A robot carries cartons between two flat paddles. The weight rests on lips below, and what we need is the layer on each paddle that touches the carton's side and keeps it from sliding or rattling. The paddle's face is 150 × 110 mm with 8 mm corners, and six countersunk screw heads lie flush in it. The arms press with 20 N while carrying and with 40 N while they pick up. Card is dusty, and the layer will wear, so it must be replaceable. The need is 120 a year, plus spares.

Since the lips carry the weight, the pad only has to steady the box. With a friction of 0.5 and 20 N it resists 10 N of sliding on each side. Plain rubber sheet does that, and at 40 N the pressure is only 40 / (146 × 106) = 0.0026 MPa, which doesn't mark card.

The sheet is 5 mm thick, so it bridges the screw heads. It hardly gives: with a modulus of about 3 MPa it is squeezed by 5 × 0.0026 / 3 = 0.004 mm. On a bulged carton it therefore touches only the crown of the bulge. The friction there is the same 10 N, and even on a tenth of the face 40 N makes only 0.03 MPa, which card bears. It is laser-cut to 146 × 106 mm with 6 mm corners. This leaves a 2 mm rim of paddle all round, so a pad that is stuck down slightly askew doesn't hang over. The rim doesn't guard the rubber, whose edge stands 5 mm proud: a carton's edge that slides along the paddle can catch it and peel it. So the glue must reach the pad's edges, and the arms must keep the paddles clear of the carton until they close on its sides.

The pad is glued on flat. A worn one is pulled off and a new one stuck down. The price is that the screws under it can be reached only by doing so. Both hands use the same pad.

The part in CadQuery (millimetres):

```python
"""Friction pad."""

import cadquery as cq

PADDLE_FRONT = 44
PADDLE_BACK = -106
PADDLE_TOP = -48
PADDLE_HEM = 62
PAD_T = 5
PAD_RIM = 2

result = (
    cq.Workplane("XY")
    .rect(PADDLE_FRONT - PADDLE_BACK - 2 * PAD_RIM, PADDLE_HEM - PADDLE_TOP - 2 * PAD_RIM)
    .extrude(PAD_T)
    .edges("|Z")
    .fillet(6)
)
```
